In a drone's cargo hook, scissor tongs hang from a body by two of these pieces, each joining the body's pin to the tail of one jaw, which is 3 mm thick and lies flat beside the piece with a gap of 0.2 mm. Both pins are 4 mm in diameter and 20.9 mm apart; at the upper pin the two pieces cross side by side in a slot 6.5 mm wide whose roof is 6 mm above the pin's centre. The pull is greatest, about 175 N, when 10 kg is taken up with the jaws still wide open, the pieces swing freely at each pick-up outdoors, and 100 are needed a year.

A pull between two pins needs no more than a flat strip with two holes, so I cut it by laser from 5052 sheet.

Two links share the 6.5 mm slot. At 3 mm each they leave 0.5 mm of play in all, enough to swing with some dirt between them.

The ends are round and the strip is 9 mm wide. That keeps the end 4.5 mm from the pin's centre, 1.5 mm short of the slot's roof at any angle.

The holes are 4.1 mm, to turn freely on the pins. Beside a hole (9 − 4.1) × 3 = 14.7 mm² is left, so 175 N gives 12 MPa. The middle of the jaw's tail lies 3.2 mm to one side of the strip's, which bends the strip too: at most by 175 × 3.2 = 560 N mm, on a section modulus of 4.9 × 3² / 6 = 7.35 mm³. That adds 76 MPa and makes 88 MPa in all. The pin presses on the hole with 175 / (4 × 3) = 15 MPa. In the H32 temper, which the sheet must have, this alloy yields at about 190 MPa, twice the larger stress, so no harder one is needed.

CAD program (CadQuery, mm):

```python
"""Hook link."""

import math
import cadquery as cq

HOOK_PIN = 4
HOOK_DROP = 14
JAW_TAIL = (-20, 8)
JAW_T = 3

LINK_LENGTH = math.hypot(JAW_TAIL[0], HOOK_DROP - JAW_TAIL[1])
LINK_WIDTH = 9

result = (
    cq.Workplane("XY")
    .center(LINK_LENGTH / 2, 0)
    .slot2D(LINK_LENGTH + LINK_WIDTH, LINK_WIDTH)
    .extrude(JAW_T)
    .pushPoints([(-LINK_LENGTH / 2, 0), (LINK_LENGTH / 2, 0)])
    .circle((HOOK_PIN + 0.1) / 2)
    .cutThruAll()
)
```
